Needed: the part that closes the back of a small robot's torso, with a computer behind it and a circuit board in front.

Sizes in mm from the floor's underside (z), the shoulder axis (y, rearward) and the middle (x).

- Side walls: inner faces x ±55, rear edges y 30; 3 mm holes at y 23.8, z 46 and 95.8.
- Torso top: its rear lip fills y 28.5 to 30, z 92.5 to 102, out to x ±49; its side flanges end at y 18.6.
- Shoulder drives reach back to y 17.8.
- Computer: 0.3 kg, 24 deep, its flat face at y 30; M2.5 threads at x ±34, z 47 and 77.
- Board: 56 × 26, with holes for M2.5 at x ±24, z 46 and 62.5; at least 3 clear behind it for solder pins.
- Indoor use; ten a year.

The wall holes decide the shape. The upper pair is at z 95.8, level with the lip of the torso top, so a plain channel would run into that lip. The web therefore ends at z 89.5, 3 mm below the lip, and only the two side flanges carry on up to z 101. Above the bend and a 1.5 mm relief they widen to y 28.6, which gives the upper clinch nuts 4.8 mm of metal. Forward they stop at y 19, clear of the drives and the top's flanges.

The lower clinch nuts sit beside the bend. Laser-cut at full size, their holes would end at y 25.9, 1.1 mm from the start of the bend at y 27, where twice the sheet, 3 mm, is usual. Folding would pull them out of round, and the nuts might then turn or fall out. So the flat pattern has these two holes at 3 mm, and they are drilled and reamed to 4.2 mm after folding, before the nuts are pressed in. That takes off 0.6 mm all round, and with it the edge that folding has pulled.

The computer's 2.9 N acts 12 mm behind the web, a small load, so 1.5 mm 5052-H32 is enough, laser-cut and folded. It is 109.8 mm wide, 0.1 mm inside each wall.

Holes of 3 mm take the computer's screws. Holes of 4.2 mm take 5 mm clinched standoffs, which leave 3.5 mm behind the board; the lower pair is 6 mm from the edge. Three windows, 34 and twice 8 mm wide by 38 mm high, save about 7.5 g.

The part in build123d (millimetres):

```python
"""Rear brace."""

from build123d import *

THIN, THICK = 1.5, 2
CLINCH_HOLE = 4.2
SLIP_HOLE = 3  # M2.5 with play, for the computer's screws
FIT = 0.1  # at each side of what slides into a folded channel; the channels are folded against a width gauge
CLINCH_EDGE = 4.8  # least from a clinch nut's centre to an edge
LINK_Z = 53.5
LINK_HOLES = [(s * 24, y) for s in (-1, 1) for y in (-7.5, 9)]
TORSO_W = 114
TORSO_H = 102
TORSO_REAR = 30
TORSO_IN = TORSO_W / 2 - THICK
INSERT_X = TORSO_IN - FIT  # from the middle to the outer face of a flange
FLANGE_SCREW = 6.2
FLANGE_H = FLANGE_SCREW + CLINCH_EDGE  # flanges that carry clinch nuts
BRACE_Z = (40, 89.5)
BRACE_SCREWS = [(TORSO_REAR - FLANGE_SCREW, z) for z in (46, TORSO_H - FLANGE_SCREW)]
COMPUTER_SCREWS = [(x, z) for x in (-34, 34) for z in (47, 77)]
X = Vector(1, 0, 0)
Y = Vector(0, 1, 0)
SIDES = (1, -1)


def patch(x0, x1, y0, y1, r=0, mode=Mode.ADD):
    with Locations(((x0 + x1) / 2, (y0 + y1) / 2)):
        RectangleRounded(abs(x1 - x0), abs(y1 - y0), r, mode=mode) if r else Rectangle(abs(x1 - x0), abs(y1 - y0), mode=mode)


def window(x, y, w, h, r=2):
    patch(x - w / 2, x + w / 2, y - h / 2, y + h / 2, r, Mode.SUBTRACT)


def contour(corners, r=0, mode=Mode.ADD):
    """A polygon; a corner (x, y, radius) has its own radius, the others have r."""
    with BuildSketch(mode=Mode.PRIVATE) as shape:
        Polygon(*[c[:2] for c in corners], align=None)
        for x, y, radius in [(*c, r)[:3] for c in corners]:
            if radius:
                fillet(shape.vertices().sort_by_distance((x, y))[0], radius)
    add(shape.sketch, mode=mode)


def holes(places, d):
    with Locations(*places):
        Circle(d / 2, mode=Mode.SUBTRACT)


def fold(axis_at, out_a, out_b, length, t):
    """A right-angle bend about a point on its axis, between two faces that look to out_a and out_b."""
    with BuildSketch(Plane(axis_at, x_dir=out_a, z_dir=out_a.cross(out_b)), mode=Mode.PRIVATE) as quarter:
        Circle(2 * t)
        Circle(t, mode=Mode.SUBTRACT)
        Rectangle(2 * t, 2 * t, align=Align.MIN, mode=Mode.INTERSECT)
    extrude(quarter.sketch, length / 2, both=True)


def across_x(x):
    """Sketch plane (y, z) at x."""
    return Plane.YZ.offset(x)


def across_y(y):
    """Sketch plane (x, z) at y."""
    return Plane.XZ.offset(-y)


t, (low, high) = THIN, BRACE_Z
edge, axis_y, toe = INSERT_X - 2 * t, TORSO_REAR - 2 * t, TORSO_REAR - FLANGE_H
heel = BRACE_SCREWS[1][0] + CLINCH_EDGE  # above the bend and its relief, the flange stands all round the upper clinch nut
with BuildPart() as brace:
    with BuildSketch(across_y(TORSO_REAR)):
        patch(-edge, edge, low, high)
        holes(COMPUTER_SCREWS, SLIP_HOLE)
        holes([(x, LINK_Z + y) for x, y in LINK_HOLES], CLINCH_HOLE)
        window(0, (low + high) / 2, 34, 38, 4)
        for s in SIDES:
            window(s * 43.5, (low + high) / 2, 8, 38, 3)
    extrude(amount=t, dir=-Y)
    for s in SIDES:
        with BuildSketch(across_x(s * INSERT_X)):
            contour([(axis_y, low), (toe, low, 2), (toe, TORSO_H - 1, 2), (heel, TORSO_H - 1, 2), (heel, high + t, 1),
                     (axis_y - t, high + t, 0.7), (axis_y - t, high, 0.7), (axis_y, high)])
            holes(BRACE_SCREWS, CLINCH_HOLE)  # finished size; the lower one is laser-cut at 3 mm, and drilled and reamed after folding
        extrude(amount=t, dir=-s * X)
        fold((s * edge, axis_y, (low + high) / 2), Y, s * X, high - low, t)

result = brace.part
```
